- One of two plugs that are drawn together to lock a tailstock quill by hand.
- Datum: where the lock's upright axis passes the level of the quill's axis.
- The plug slides in a 40 mm upright bore, below the datum.
- The quill, 159.94 mm across, lies horizontally with its axis 87 mm to one side, so it cuts into the bore.
- An M12 stud comes down the bore's axis and ends 68 mm below the datum. It turns to pull the plug up with about 9 kN.
- A fixed cup closes the bore 75.5 mm below the datum.
- The plug must not turn with the stud, mark the quill, or get lost when the stud is out.
- Oiled, indoors; 24 a year.

A plain round plug would touch the quill along an edge and spin with the stud. I mill a scallop of 80.03 mm radius across its upper end instead. It lies on the quill over about 690 mm², and the quill then keeps the plug from turning.

The contact faces about 24 degrees above the horizontal, so a 9 kN pull wedges with 9 / sin 24 = 22 kN. That is 32 MPa, easy for C45.

The plug is turned to 39.9 mm, which slides in the bore, and tapped M12 right through. It runs from 20 to 75 mm below the datum, so 48 mm of stud engage. With the stud out it drops only 0.5 mm onto the cup, and the thread is easily found again.

CAD program (CadQuery, mm):

```python
"""Lower cotter, drawn upside down: the origin is the datum, and z points down."""

import cadquery as cq

QUILL_D = 160
LOCK_Y = -87
COTTER_D = 40
COTTER_FLOOR = 75
LOCK_STUD = (12, 200)
COTTER_NOSE = 20
COTTER_PLAY = 0.03


def broken(piece, c=0.5):
    """A round piece with a lead-in chamfer on every square outside corner."""
    return piece.faces("|Z").edges().chamfer(c)


SCALLOP_R = QUILL_D / 2 + COTTER_PLAY


def cotter(bore, end):
    """Its scallop lies on the quill with about 690 mm2, and keeps it from turning with the stud"""
    r = COTTER_D / 2 - 0.05
    sleeve = (
        cq.Workplane("XY", origin=(0, 0, COTTER_NOSE))
        .circle(r)
        .circle(bore / 2)
        .extrude(end - COTTER_NOSE)
    )
    scallop = (
        cq.Workplane("YZ", origin=(0, -LOCK_Y, 0))
        .circle(SCALLOP_R)
        .extrude(COTTER_D, both=True)
    )
    return broken(sleeve).cut(scallop)


result = cotter(LOCK_STUD[0], COTTER_FLOOR)
```
